A laser scanner hangs in front of a rover's cage, and its optics need a roof against drips, small stones and hands: 100 N downward over its axis. The datum is the scanner's axis at the height of the cage's top face, y rearward. The scanner's hood is 84 mm across and ends at z = 38, with a button 20 mm across that rises to 39.5. It scans level at z = 14 over 270°, which leaves a blind quarter, 45° to either side of straight back. The cage's front rail starts at y = 61, and its upper slot, at y = 76, takes M6 screws at x = ±40. The roof mustn't press on the hood under load. Make 25 a year.

Any support has to stand in the blind quarter. I bend one strip of 3 mm 5052 aluminium into a step: a foot on the rail, an upright at y = 57, and a roof. The upright is 72 mm wide, which covers 32° to either side of straight back and so stays out of the scan.

The roof is round, 86 mm across, and just covers the hood. Its underside lies at z = 43, 5 mm above the hood, and a 34 mm hole clears the button.

A push of 100 N on the axis bends the upright with about 5.9 N m, or 54 MPa. The roof sinks about 2 mm there, but about 3.7 mm at its front edge, which sets the gap. With 3 mm and an upright 2 mm shorter, the front edge would sink about 3.5 mm: it would meet the hood at about 85 N and press on it at the full 100 N, which the brief forbids. The gap of 5 mm leaves about 1.3 mm.

The foot widens to 102 mm for the two M6 holes. Laser cutting and two bends at 4 mm inner radius make the piece, and powder coating protects it.

The model, in OpenSCAD:

```openscad
// Scanner guard. A roof over the optics; its neck stands in the blind quarter.
//
// The origin lies on the scanner's axis, 75 mm below the cage's top face, so z is 75 more here than in the brief.

$fn = 96;

DECK_Z = 215;
RAIL_H = 15;
BAR = 30;
CAGE_H = 330;
CAGE_FRONT = -178;
CAGE_Z = DECK_Z + RAIL_H;
CAGE_TOP = CAGE_Z + CAGE_H;
FRONT_Y = CAGE_FRONT + BAR / 2;
PLATE_T = 3;  // cage sheet and its inner bend radius
PLATE_R = 4;
SCANNER_Y = -239;
SCANNER_Z = 485;
SCANNER_BODY_H = 68;
SCANNER_HOOD_H = 45;
GUARD_PITCH = 80;
CLEAR_6 = 6.6;  // clearance hole

SCANNER_WALL = CAGE_FRONT - SCANNER_Y;

foot = CAGE_TOP - SCANNER_Z;
roof = SCANNER_BODY_H + SCANNER_HOOD_H + 5;  // 5 over the hood: 100 N sink the front edge by 3.7
r = 43;
neck = 36;
end = SCANNER_WALL + BAR - 3;
wide = GUARD_PITCH / 2 + 11;

// Points on an arc about c, from angle a to angle b.
function arc(c, radius, a, b, n = 24) =
    [for (i = [0:n]) c + radius * [cos(a + (b - a) * i / n), sin(a + (b - a) * i / n)]];

// The section of the bent sheet: roof, upright and foot.
module folded(t, bend) {
    face = SCANNER_WALL - 4;
    upper = [face - bend, roof - bend];
    lower = [face + t + bend, foot + t + bend];
    polygon(concat(
        [[-r - 1, roof]],
        arc(upper, bend, 90, 0),
        arc(lower, bend + t, 180, 270),
        [[end + 1, foot], [end + 1, foot + t]],
        arc(lower, bend, 270, 180),
        arc(upper, bend + t, 0, 90),
        [[-r - 1, roof + t]]
    ));
}

// The guard seen from above.
module plan() {
    difference() {
        union() {
            circle(r, $fn = 192);
            translate([-neck, 0])
                square([2 * neck, SCANNER_WALL + 10]);
            offset(r = 3) offset(delta = -3)
                translate([-wide, SCANNER_WALL + 6])
                    square([2 * wide, end - SCANNER_WALL - 6]);
        }
        circle(17);
        for (x = [-1, 1] * GUARD_PITCH / 2)
            translate([x, FRONT_Y - SCANNER_Y])
                circle(d = CLEAR_6);
    }
}

intersection() {
    rotate([90, 0, 90])
        linear_extrude(2 * (wide + 1), center = true)
            folded(PLATE_T, PLATE_R);
    linear_extrude(2 * roof)
        plan();
}
```
